Background: a 14 kg spraying drone lands on two skids. Two of these parts, one ahead and one astern, join the skids to its belly and spring the landing. That makes 600 a year.

Origin on the part's centre line, at the middle of its top, x across the aircraft, y away from its centre, z up.

- Belly: flat, at z = 10.
- Two seats grip a 16 mm round at x = ±84, each 12 wide. The part must be straight and level there, and may not be weakened.
- Skid axes: x = ±315.5, z = -308. The foot fittings sit on them at y = 32.9.
- Each fitting has a 13.7 spigot, 18 long, that starts 15 from the skid's axis. It points up the leg, along (-0.167, -0.220, 0.961) on the +x side.
- Hard landing: about 250 N up at each foot, with no lasting bend.
- A payload hangs between the legs.

The part is a spring, so it wants high yield and low mass. I bend it from one length of 7075-T6 tube, 16 x 1, and anodise it.

The foot lies 225 mm beyond the seat's edge. 250 N there gives 56 N m, and over 166 mm³ that is 340 MPa, against a yield near 500. There are no holes; the seats only clamp it.

Tube this hard cracks if it is bent tightly. The shoulder has a radius of 160, so the outer skin stretches 8 / 160 = 5%. It turns 55° and keeps the top of the leg wide of the payload. The top is straight for 184 mm, just past both seats.

After 38 mm of straight comes a second bend of 28° at radius 320, turned 28° about the tube. It steepens the leg and carries the foot out along y, which widens the stance. The bore of 14 leaves 0.15 mm for glue round the spigot.

CAD program (FreeCAD, mm):

```python
"""Hoop."""

import FreeCAD as App
import Part
from FreeCAD import Vector

AXIS_Z = 372
BELLY_Z = -46
HOOP_D = 16
HOOP_WALL = 1
LEG = [(92, 0, 55, 160), (38, 28, 28, 320)]  # straight, twist, bend angle, bend radius
SADDLE_WEB = 2
CROWN_Z = BELLY_Z - SADDLE_WEB - HOOP_D / 2
TEE_D = 16
TEE_SHOULDER = 15
SKID_Z = TEE_D / 2


def leg_path():
    """Straights and arcs of one leg, from the middle of the crown down."""
    at, heading, toward, runs = Vector(0, 0, 0), Vector(1, 0, 0), Vector(0, 0, -1), []
    for straight, twist, angle, radius in LEG:
        start = at + heading * straight
        toward = App.Rotation(heading, twist).multVec(toward)
        normal = heading.cross(toward)
        middle, end = [start + (toward - App.Rotation(normal, a).multVec(toward)) * radius for a in (angle / 2, angle)]
        runs += [(at, start), (start, middle, end)]
        bend = App.Rotation(normal, angle)
        at, heading, toward = end, bend.multVec(heading), bend.multVec(toward)
    foot = at + heading * ((SKID_Z - AXIS_Z - CROWN_Z - at.z) / heading.z)
    return runs + [(at, foot - heading * TEE_SHOULDER)]


LEG_RUNS = leg_path()

right = LEG_RUNS[1:]
left = [[Vector(-p.x, p.y, p.z) for p in run[::-1]] for run in right[::-1]]
path = Part.Wire([
    Part.LineSegment(*run).toShape() if len(run) == 2 else Part.Arc(*run).toShape()
    for run in [*left, (left[-1][-1], right[0][0]), *right]
])


def sweep_circle(radius):
    """Solid round bar along the path."""
    profile = Part.Wire(Part.makeCircle(radius, left[0][0], left[0][1] - left[0][0]))
    return path.makePipeShell([profile], True, False)


result = sweep_circle(HOOP_D / 2).cut(sweep_circle(HOOP_D / 2 - HOOP_WALL))
Part.show(result)
```
